A sheet-metal hood on the front of a grinding machine holds the controls and a lifting guard. This part closes its right end. Millimetres from the lower front corner: y back, z up.
- The hood's sill, front and roof are one bent strip, welded to this part's inner face. Its outside runs from (285, 0) through (0, 0), (0, 204) and (60, 520) to (285, 520), with 4 mm bend radii. The rear edge meets the machine's housing; a 15 mm square post, welded inside along this edge, takes the three M6 screws that hold it there.
- An upright bar of 20 × 5 mm, welded inside at y 175, carries the rail that guides the guard.
- A signal lamp of about 0.3 kg is screwed on outside with two M4 at (86, 142) and (134, 142); its cable enters at (110, 142).
- Without power, a technician frees the guard's lock with a 4 mm hexagon key, pushed in at (140, 72) to a release 277 mm inside.
- A beam under the roof at y 100 brings 75 N from the guard's actuator.
- Coolant mist inside; 180 a year.

The cheek is a flat sheet whose outline repeats the outside of the bent strip, with the same 4 mm radii at the three front corners. It covers the strip's cut ends, so the seam runs along the hood's edge and can be dressed smooth.

Sheet of 2 mm is enough, because the load lies in its plane. The beam's 75 N act 185 mm before the housing: 75 × 185 / (2 × 520² / 6) = 0.15 MPa.

Four holes are cut with the outline. Two of 5.4 mm take self-clinching M4 nuts, since 2 mm of steel holds under three turns of thread and nobody can reach a loose nut behind the lamp. One of 12 mm passes the lamp's cable. One of 10 mm admits the release key, which is 4.6 mm across its corners, and leaves room to aim it at a socket 277 mm away.

DC01 is laser-cut, welded to the strip and painted with the hood.

The part in build123d (millimetres):

```python
"""Right hood cheek."""

from build123d import *

def grid(us, vs):
    """Every pair of the two rows of coordinates."""
    return [(u, v) for u in us for v in vs]


def both(u):
    return (-u, u)


CLINCH_HOLE = 5.4
SKIN = 2  # painted sheet; every bend's inner radius is one thickness
HOUSING_Y = 245
HOUSING_TOP = 1890
HOOD_Y = -40
HOOD_Z = 1370
HOOD_H, HOOD_D = HOUSING_TOP - HOOD_Z, HOUSING_Y - HOOD_Y
HOOD_KNEE, HOOD_LEAN = 204, 60  # the front is upright to the knee, and leans back above it
HOOD_PATH = [(HOOD_D, 0), (0, 0), (0, HOOD_KNEE), (HOOD_LEAN, HOOD_H), (HOOD_D, HOOD_H)]
TOWER_Y = 70
TOWER_Z = 1566
TOWER_FOOT_Z = -54
TOWER_SCREWS = grid(both(24), [TOWER_FOOT_Z])
GUARD_TRAVEL = 280
GUARD_FLAG_AT = (100, 1766)
KEEPER_Z = 1722
BOLT_Z = KEEPER_Z - GUARD_TRAVEL
RELEASE_HOLE = 10  # a long hexagon key reaches the lock's release through the hood's right cheek and the shut guard
CUT = Mode.SUBTRACT
WAY = {"X": Vector(1, 0, 0), "Y": Vector(0, 1, 0), "Z": Vector(0, 0, 1)}
ORIGIN = [(0, 0)]


def shift(places, u=0, v=0):
    return [(a + u, b + v) for a, b in places]


def point(axis, level, place):
    u, v = place
    return Vector({"X": (level, u, v), "Y": (u, level, v), "Z": (u, v, level)}[axis])


def across(axis, level):
    """The sketch plane across an axis."""
    return {"X": Plane.YZ.offset(level), "Y": Plane.XZ.offset(-level), "Z": Plane.XY.offset(level)}[axis]


def prism(sketch, axis, span, mode=Mode.ADD):
    """Extrudes a sketch between two levels of an axis."""
    extrude(across(axis, min(span)) * sketch, amount=max(span) - min(span), dir=WAY[axis], mode=mode)


def outline(corners, radius=0):
    with BuildSketch(mode=Mode.PRIVATE) as sketch:
        with BuildLine():
            Polyline(*corners, close=True)
        make_face()
        if radius:
            fillet(sketch.vertices(), radius)
    return sketch.sketch


def boss(d, axis, span, places=ORIGIN, mode=Mode.ADD):
    with Locations(*[Plane(point(axis, sum(span) / 2, p), z_dir=WAY[axis]).location for p in places]):
        Cylinder(d / 2, abs(span[1] - span[0]), mode=mode)


def drill(d, axis, span, places=ORIGIN):
    boss(d, axis, span, places, CUT)


def make_left_hood_cheek():
    with BuildPart() as cheek:
        prism(outline(HOOD_PATH), "X", both(SKIN / 2))
        fillet(cheek.edges().filter_by(Axis.X).sort_by(Axis.Y)[:3], 2 * SKIN)
    return cheek.part


tower = (TOWER_Y - HOOD_Y, TOWER_Z - HOOD_Z)
with BuildPart() as cheek:
    add(make_left_hood_cheek())
    drill(CLINCH_HOLE, "X", both(SKIN / 2), shift(TOWER_SCREWS, *tower))
    drill(12, "X", both(SKIN / 2), shift([(0, TOWER_FOOT_Z)], *tower))
    drill(RELEASE_HOLE, "X", both(SKIN / 2), [(GUARD_FLAG_AT[0] - HOOD_Y, BOLT_Z - HOOD_Z)])

result = cheek.part
```
